This piece stiffens the hip belt of a walking assist, so that one screw's pull spreads along the belt instead of puckering it. Measured from the hip axis, the padded belt is flat from 26 mm behind to 38 mm ahead; beyond that its outer surface curves towards the body, with a radius of 51 mm behind and 66 mm in front. The belt runs from 36 to 80 mm above the axis, and the M5 screw sits 18 mm behind it and 64 mm above. The hip case's disc reaches up to 38 mm and a second stiffener starts at 94 mm, so the piece stays between them. A raised thigh passes 3.5 mm outside the flat. A stumble puts up to 170 N along the belt at the screw. It meets sweat, showers and door frames, and 200 are needed a year.

The piece must follow the belt's curve, give a little with the wearer and hold one screw. Polypropylene sheet of 2.5 mm does that and doesn't mind sweat. At the screw, 170 N / (5 × 2.5 mm) = 14 MPa, about half of what the plastic yields at.

The strip is 37 mm tall, from 42 to 79 mm above the axis, so it covers most of the belt's height and clears both neighbours. The raised thigh passes 1 mm outside it. It is about 124 mm long. The blank is cut flat and bent hot round a form, 36° behind and 21° in front, to the belt's own radii. At 200 a year a form is enough and a mould would never pay. The screw hole is 5.5 mm. An upright slot of 9 × 18 mm is cut in the front bend.

CAD program (CadQuery, mm):

```python
"""Lower band.

Drawn from the middle of the wearer's back, level with the hip axis: X forward, Y to the left, Z up.
The hip axis runs along Y at x = 90.1, and the band lies on the wearer's right.
"""

import math
import cadquery as cq

CLEARANCE = {3: 3.4, 4: 4.5, 5: 5.5}
PLATE_T = 5
HANGER_T = 1
SIDE_PAD_T = PLATE_T + HANGER_T
BAND_SCREWS = ((-18, 64), (3, 120))
BACK_RUN, BACK_BEND, REAR_BEND = 20, (28, 200), (62, 45)
SIDE_REAR, SIDE_FRONT, SIDE_BEND = 26, 38, (22, 60)
TO_HIP = [BACK_RUN, BACK_BEND, 2, REAR_BEND, SIDE_REAR]
BAND_T = 2.5
BAND_W = 37
BAND_REAR = 36
BAND_FRONT = 21
LOWER_BAND_Z = 60.5
BAND_SLOT_AT, BAND_SLOT_Z, BAND_SLOT_W, BAND_SLOT_H = 11, 58.5, 9, 18


def sin(angle):
    return math.sin(math.radians(angle))


def cos(angle):
    return math.cos(math.radians(angle))


def polar(radius, angle):
    return radius * cos(angle), radius * sin(angle)


def is_bend(step):
    return isinstance(step, tuple)


def walk(pose, steps):
    """Where a run ends. A pose is x, y and a heading."""
    x, y, heading = pose
    for step in steps:
        turn = step[0] if is_bend(step) else 0
        chord = 2 * step[1] * sin(abs(turn) / 2) if is_bend(step) else step
        x, y, heading = x + chord * cos(heading + turn / 2), y + chord * sin(heading + turn / 2), heading + turn
    return x, y, heading


def aside(pose, out):
    x, y, heading = pose
    return x + out * sin(heading), y - out * cos(heading), heading


def widened(steps, out):
    """The run that lies further to the right, which on a belt is outward."""
    return [(step[0], step[1] + (out if step[0] > 0 else -out)) if is_bend(step) else step for step in steps]


def backward(steps):
    return [(-step[0], step[1]) if is_bend(step) else step for step in reversed(steps)]


def lane(pose, before, after, out=0):
    """The middle line of a strip, as its start and its run, from what lies before and after a known pose."""
    x, y, heading = walk((pose[0], pose[1], pose[2] + 180), backward(before))
    return aside((x, y, heading - 180), out), widened(before + after, out)


def upright(pose, z=0):
    """The plane of a strip at that pose: x along it, y up, z outward."""
    x, y, heading = pose
    return cq.Plane(origin=(x, y, z), xDir=(*polar(1, heading), 0), normal=(*polar(1, heading - 90), 0))


def draw_run(outline, pose, steps):
    """Continue an outline along a run that starts at the pose."""
    for step in steps:
        end = walk(pose, [step])
        if is_bend(step):
            outline = outline.threePointArc(walk(pose, [(step[0] / 2, step[1])])[:2], end[:2])
        else:
            outline = outline.lineTo(*end[:2])
        pose = end
    return outline


def strip(middle, thickness, width, z=0):
    start, steps = middle
    near = aside(start, -thickness / 2)
    x, y, heading = aside(walk(start, steps), thickness / 2)
    outline = cq.Workplane("XY", origin=(0, 0, z - width / 2)).moveTo(*near[:2])
    outline = draw_run(outline, near, widened(steps, -thickness / 2)).lineTo(x, y)
    outline = draw_run(outline, (x, y, heading + 180), backward(widened(steps, thickness / 2)))
    return outline.close().extrude(width)


BACK_POSE = (0, 0, -90)
HIP_SIDE = walk(BACK_POSE, TO_HIP)


def band_lane():
    return lane(HIP_SIDE, [2, (BAND_REAR, REAR_BEND[1]), SIDE_REAR], [SIDE_FRONT, (BAND_FRONT, SIDE_BEND[1])], SIDE_PAD_T + BAND_T / 2)


def band(z, screw):
    hole = cq.Workplane(upright(HIP_SIDE)).moveTo(*screw).circle(CLEARANCE[5] / 2).extrude(3 * PLATE_T)
    return strip(band_lane(), BAND_T, BAND_W, z).cut(hole)


def band_slot():
    return cq.Sketch().rect(BAND_SLOT_W, BAND_SLOT_H).vertices().fillet(2).reset()


slot = (
    cq.Workplane(upright(walk(HIP_SIDE, [SIDE_FRONT, (BAND_SLOT_AT, SIDE_BEND[1])]), BAND_SLOT_Z))
    .placeSketch(band_slot())
    .extrude(3 * PLATE_T)
)

result = band(LOWER_BAND_Z, BAND_SCREWS[0]).cut(slot)
```
